The top tier of a slim wing servo closes the gear train, carries the upper output bearing and holds the servo in its frame. Heights are in mm from its lower seam, x from mid-length.
- Body outline 30 × 10, corners R1
- Frame screws cross the thickness at x ±18.25, height 4, through 3.2 holes in lugs 2 thick; at most 48 overall
- Output axis x 8.6: wheel Ø8.9 up to 4.98, bearing 5 × 9 × 2.5 from 5.11, spline Ø5 with its tip at 11.5; the arm needs the top 3
- Fixed pin Ø1.2 at x −2.35, tip 4.3, wheel Ø7.8 up to 0.53, gear stack ends at 2.38
- Fixed pin Ø1.5 at x 2.75, tip 6.95, wheel Ø7.8 up to 2.13, then a pinion Ø4.3; stack ends at 5.11
- Spigots 1.9 high on the tier below, cut away between x ±10: Ø8.64 at x −8.6, Ø9.14 at x 8.6
- Four M1.4 screws at ±13.7, ±3.7, heads 2.2 × 0.8, sunk
- Bearing load up to 420 N in a stall
- Light; 5,000 a year

The bearing sets the walls: a 9 mm ring in a 10 mm body leaves 0.5 mm at its sides, and the 9.2 room below it and the corner recesses beside it leave 0.4. Aluminium 6061-T6, milled from the solid, keeps so thin a seat stiff under 420 N. The seat is 0.01 tight and ends at a lip, relieved by 0.05 so that it touches only the outer ring. The 9.2 room for the output wheel leads the bearing in.

The two gear stacks end at different heights, so the room has two ceilings. A bridge 3.2 wide comes down to 2.38 for the thin pin, and the other pin enters the ceiling at 5.11. Their holes are 0.02 over size with conical mouths, because the cover goes on blind. Beyond the bridge nothing needs support, so the metal is hollowed out to a 1.2 roof.

The lugs are milled in one with the body and blended at R1.1. The blend runs out to x 16.1, while the 5.5 head of an M3 frame screw reaches in to 15.5, where a full blend would stand 0.18 proud and tilt the head. Both faces of each lug are therefore spot-faced to Ø6 around the hole, flush with the lug. That trims the blend back to x 15.25, and the head seats flat. Corner recesses 1.2 deep sink the screw heads. At 8 high, the cover leaves 3.5 of spline for the arm.

The model, in CadQuery:

```python
"""Gear cover. Gear cover with the two side lugs; z = 0 is its seam."""

from math import radians, tan
import cadquery as cq

CASE_L, CASE_W, CORNER_R = 30, 10, 1
LUG_DROP, CUP_H, MIDDLE_H, COVER_H = 5.8, 15.8, 11.4, 8
MIDDLE_Z = LUG_DROP + CUP_H
COVER_Z = MIDDLE_Z + MIDDLE_H
LUG_T, LUG_HOLE_D, LUG_SPAN, LUG_PITCH = 2, 3.2, 42.5, 36.5
HEAD_SEAT_D = 6  # seats the 5.5 head of an M3 frame screw clear of the blends
BLEND_R, EDGE_CHAMFER = 1.1, 0.25
RECESS_L, RECESS_W, RECESS_H = 2.7, 2.5, 1.2
WINDOW_TOP_Z = 30
SCREW_X, SCREW_Y = 13.7, 3.7
SCREW_HOLE_D = 1.5
FINE, COARSE = 0.3, 0.4  # modules
PINION_BC_TEETH, WHEEL_CD_TEETH = 9, 25
PINION_D_TEETH, OUTPUT_WHEEL_TEETH = 8, 21
LAST_SPREAD = 0.05  # the last pair's shifts part its axes by this much
STUB_NOSE = 0.1
THIN_WHEEL_W, WHEEL_C_W, LAST_WHEEL_W, OUTPUT_W = 0.45, 0.65, 1.45, 2.7
WHEEL_GAP = 0.15
END_PLAY = 0.03
SHIM_T = 0.1
PIN_1_D, PIN_1_L, PIN_1_SEAT, PIN_2_D, PIN_2_L, PIN_2_SEAT = 1.2, 7, 1.25, 1.5, 11, 3.2
PIN_SLIP = 0.02
PIN_END_ROOM = 0.1
OUTPUT_X = 8.6
PIN_2_X = OUTPUT_X - COARSE * (PINION_D_TEETH + OUTPUT_WHEEL_TEETH) / 2 - LAST_SPREAD
PIN_1_X = PIN_2_X - FINE * (PINION_BC_TEETH + WHEEL_CD_TEETH) / 2
PIN_FLOOR_T = 0.3  # pin 1 stops on this floor, above the motor
PIN_1_Z = WINDOW_TOP_Z + PIN_FLOOR_T
DECK_Z = PIN_1_Z + PIN_1_SEAT
A_Z = DECK_Z + END_PLAY + STUB_NOSE
B_Z = A_Z + THIN_WHEEL_W + WHEEL_GAP
C_Z = B_Z + THIN_WHEEL_W + WHEEL_GAP
D_Z = C_Z + WHEEL_C_W + WHEEL_GAP
OUTPUT_Z = D_Z + LAST_WHEEL_W + WHEEL_GAP
SHELF_Z = B_Z - STUB_NOSE - END_PLAY
PIN_2_Z = SHELF_Z - PIN_2_SEAT
BRIDGE_Z = OUTPUT_Z + SHIM_T
CEILING_Z = OUTPUT_Z + OUTPUT_W + END_PLAY + SHIM_T
LIP_HOLE_D = 5.3
UPPER_BEARING = dict(bore=5, inner=6, outer=8, d=9, w=2.5)  # MR95, the largest that the case takes
SEAT_PRESS = 0.01
UPPER_SEAT_D = UPPER_BEARING["d"] - SEAT_PRESS
ROOM_W, OUTPUT_ROOM_D, BRIDGE_W, ROOM_R, ROOF_T = 8.7, 9.2, 3.2, 1.6, 1.2
LIP_RELIEF_D, LIP_RELIEF_H = 7.8, 0.05  # the lip bears on the outer ring only
PIN_MOUTH = 0.2
PIN_MOUTH_ANGLE = 60
SCREWS = [(sx * SCREW_X, sy * SCREW_Y) for sx in (-1, 1) for sy in (-1, 1)]
PINS = [(PIN_1_X, PIN_1_D, PIN_1_Z, PIN_1_L), (PIN_2_X, PIN_2_D, PIN_2_Z, PIN_2_L)]


def pocket(flat_x, round_x, height):
    """A pocket along x, with corner radius ROOM_R at flat_x and a full round end at round_x."""
    side = 1 if round_x > flat_x else -1
    half = ROOM_W / 2
    return (
        cq.Workplane("XY")
        .moveTo(flat_x, ROOM_R - half)
        .lineTo(flat_x, half - ROOM_R)
        .tangentArcPoint((side * ROOM_R, ROOM_R))
        .lineTo(round_x - side * half, half)
        .tangentArcPoint((0, -ROOM_W))
        .lineTo(flat_x + side * ROOM_R, -half)
        .tangentArcPoint((-side * ROOM_R, ROOM_R))
        .close()
        .extrude(height)
    )


def turned(x, profile):
    """A round cutter about the vertical axis at x, from its (radius, z) profile."""
    return (
        cq.Workplane("XZ", origin=(x, 0, 0))
        .polyline(profile)
        .close()
        .revolve(360, (0, 0, 0), (0, 1, 0))
    )


ceiling, bridge = CEILING_Z - COVER_Z, BRIDGE_Z - COVER_Z
room_end = OUTPUT_X + ROOM_W / 2

lugs = cq.Workplane("XY").box(LUG_SPAN, LUG_T, COVER_H, centered=(True, True, False))
cover = (
    cq.Workplane("XY")
    .box(CASE_L, CASE_W, COVER_H, centered=(True, True, False))
    .edges("|Z")
    .fillet(CORNER_R)
    .union(lugs)
    .edges("|Z")
    .edges(cq.selectors.BoxSelector((1 - LUG_SPAN / 2, -LUG_T, 0), (LUG_SPAN / 2 - 1, LUG_T, COVER_H)))
    .fillet(BLEND_R)
)
recesses = (
    cq.Workplane("XY")
    .workplane(offset=COVER_H - RECESS_H)
    .rarray(CASE_L, CASE_W, 2, 2)
    .rect(2 * RECESS_L, 2 * RECESS_W)
    .extrude(RECESS_H)
    .edges("|Z")
    .fillet(BLEND_R)
)
cover = cover.cut(recesses).faces(">Z").edges().chamfer(EDGE_CHAMFER)

# Spot faces for the frame screws, flush with the lugs; the cutter comes in over the lug's end
for side in (-1, 1):
    cover = cover.cut(
        cq.Workplane("XZ")
        .workplane(offset=side * LUG_T / 2)
        .pushPoints([(sx * (LUG_PITCH + HEAD_SEAT_D) / 2, COVER_H / 2) for sx in (-1, 1)])
        .slot2D(2 * HEAD_SEAT_D, HEAD_SEAT_D)
        .extrude(side * LUG_T)
    )
cover = cover.cut(
    cq.Workplane("XZ")
    .pushPoints([(sx * LUG_PITCH / 2, COVER_H / 2) for sx in (-1, 1)])
    .circle(LUG_HOLE_D / 2)
    .extrude(LUG_T, both=True)
)
cover = cover.cut(cq.Workplane("XY").pushPoints(SCREWS).circle(SCREW_HOLE_D / 2).extrude(COVER_H))

# Gear room, parted by the bridge that holds pin 1
cover = (
    cover.cut(cq.Workplane("XY").slot2D(2 * room_end, ROOM_W).extrude(bridge))
    .cut(pocket(PIN_1_X + BRIDGE_W / 2, room_end, ceiling))
    .cut(pocket(PIN_1_X - BRIDGE_W / 2, -room_end, COVER_H - ROOF_T))
)
for (x, d, foot, length), mouth in zip(PINS, (bridge, ceiling)):
    hole_r = (d + PIN_SLIP) / 2
    hole_end = foot + length + PIN_END_ROOM - COVER_Z
    cover = cover.cut(
        turned(
            x,
            [
                (0, mouth),
                (hole_r + PIN_MOUTH, mouth),
                (hole_r, mouth + PIN_MOUTH / tan(radians(PIN_MOUTH_ANGLE / 2))),
                (hole_r, hole_end),
                (0, hole_end),
            ],
        )
    )

# Bearing seat under a lip; the output wheel's room leads the bearing to it
seat_end = ceiling + UPPER_BEARING["w"]
cover = cover.cut(
    turned(
        OUTPUT_X,
        [
            (0, 0),
            (OUTPUT_ROOM_D / 2, 0),
            (OUTPUT_ROOM_D / 2, ceiling),
            (UPPER_SEAT_D / 2, ceiling + (OUTPUT_ROOM_D - UPPER_SEAT_D) / 2),
            (UPPER_SEAT_D / 2, seat_end),
            (LIP_RELIEF_D / 2, seat_end),
            (LIP_RELIEF_D / 2, seat_end + LIP_RELIEF_H),
            (LIP_HOLE_D / 2, seat_end + LIP_RELIEF_H),
            (LIP_HOLE_D / 2, ceiling + COVER_H),
            (0, ceiling + COVER_H),
        ],
    )
)

result = cover
```
